At the front edge of a machine's deck a belt turns round an idler pulley. Please design its support.

Origin: pulley axis (vertical) at the deck's underside. The deck is 12.7 thick and its front edge is 10 ahead. It has a notch 33.8 wide, reaching 10.2 behind the axis, with 3 mm corner radii. M3 bolts come down through the deck at x = ±23.

The pulley is 13 in diameter and 15 long, from z = 10 to 25. It is fixed to a 5 mm shaft with 3 mm journals, in two flanged ball bearings (7 outside, 3 long, flange 8.1 × 0.8). The belt's two runs leave to the rear at z = 20.5 and pull 70 N together at rest, and 140 N when the motor drives the belt's clamp towards the pulley with its full 70 N. A moving bed passes over with a channel 37 wide, its roof at z = 30.2. At the end of travel a clamp on the belt comes up against the rear of your part, driven with up to 70 N. Below the deck 25 mm are free. One a year.

The bed's channel limits what stands above the deck, so the fastening goes below. A foot 58.4 wide lies under the deck for the two bolts, and a body 33.4 wide rises through the notch to z = 29.2. That leaves 1 under the channel's roof and 1.8 at each side.

A window 18.6 wide and 16 high takes the pulley with 0.5 at each end and lets both belt runs out. The pillars beside it are 7.4 × 20. With the upper bearing taking about 89 N of the belt's 140, they see roughly 1.6 MPa, little enough for PETG even across printed layers. One of them also stops the clamp with its rear face.

One piece a year suits filament printing. It stands on its foot, with support in the window. Both bearing seats are then reamed in line to 6.97 for a light press. The lower bearing goes in from beneath through a wider bore, and the shaft passes through the upper seat. Chamfers of 2 on the rear edges clear the notch's corners.

CAD program (build123d, mm):

```python
"""Pulley block. Carries the Y idler; origin on the idler's axis at the deck's underside."""

from build123d import *

CLEAR = {2: 2.2, 2.5: 2.9, 3: 3.4, 4: 4.5, 5: 5.5}
LEAD_IN = 0.4
BEARING_D = 7
BEARING_W = 3
BEARING_FLANGE_D = 8.1
BEARING_FLANGE_T = 0.8
BEARING_SEAT = BEARING_D - 0.03
PANEL = 12.7
DECK_TOP = 63.5
DECK_UNDER = DECK_TOP - PANEL
CORNER_R = 3  # corners of the window
PULLEY_BLOCK_W, PULLEY_BLOCK_D, PULLEY_BLOCK_TOP, PULLEY_BLOCK_FOOT = 33.4, 20, 80, 58.4
PULLEY_BLOCK_BOLT_X = (-23, 23)
WINDOW_W, WINDOW_Z = 18.6, (60.3, 76.3)
UP = (0, 0, 1)
DOWN = (0, 0, -1)
RIGHT = (1, 0, 0)
AFT = (0, 1, 0)
STANDING = (Align.CENTER, Align.CENTER, Align.MIN)


def facing(point, way):
    """A place whose z points along way."""
    return Plane(point, AFT if way[0] else RIGHT, way).location


def block(x, y, z, mode=Mode.ADD):
    with Locations((x[0], y[0], z[0])):
        Box(x[1] - x[0], y[1] - y[0], z[1] - z[0], align=Align.MIN, mode=mode)


def rods(points, way, d, length, mode=Mode.ADD):
    with Locations(*[facing(p, way) for p in points]):
        Cylinder(d / 2, length, align=STANDING, mode=mode)


def holes(points, way, d, depth):
    rods(points, way, d, depth, Mode.SUBTRACT)


def countersinks(points, way, d, mouth):
    with Locations(*[facing(p, way) for p in points]):
        Cone(mouth / 2, d / 2, (mouth - d) / 2, align=STANDING, mode=Mode.SUBTRACT)


def seats(points, way, d, depth):
    """Bores with a lead-in."""
    holes(points, way, d, depth)
    countersinks(points, way, d, d + 2 * LEAD_IN)


def about(width, middle=0):
    return middle - width / 2, middle + width / 2


top, low, high = PULLEY_BLOCK_TOP - DECK_UNDER, WINDOW_Z[0] - DECK_UNDER, WINDOW_Z[1] - DECK_UNDER
with BuildPart() as body:
    Box(PULLEY_BLOCK_W, PULLEY_BLOCK_D, top, align=STANDING)
    chamfer(body.edges().filter_by(Axis.Z).group_by(Axis.Y)[-1], 2)
    block(about(PULLEY_BLOCK_FOOT), about(PULLEY_BLOCK_D), (-PANEL, 0))
    with BuildSketch(Plane.XZ):
        with Locations((0, (low + high) / 2)):
            RectangleRounded(WINDOW_W, high - low, CORNER_R)
    extrude(amount=PULLEY_BLOCK_D, both=True, mode=Mode.SUBTRACT)
    holes([(0, 0, top)], DOWN, BEARING_SEAT, top + PANEL)
    seats([(0, 0, top)], DOWN, BEARING_FLANGE_D + 0.5, BEARING_FLANGE_T)
    seats([(0, 0, -PANEL)], UP, BEARING_FLANGE_D + 0.5, PANEL + low - BEARING_W + BEARING_FLANGE_T)
    holes([(x, 0, 0) for x in PULLEY_BLOCK_BOLT_X], DOWN, CLEAR[3], PANEL)

result = body.part
```
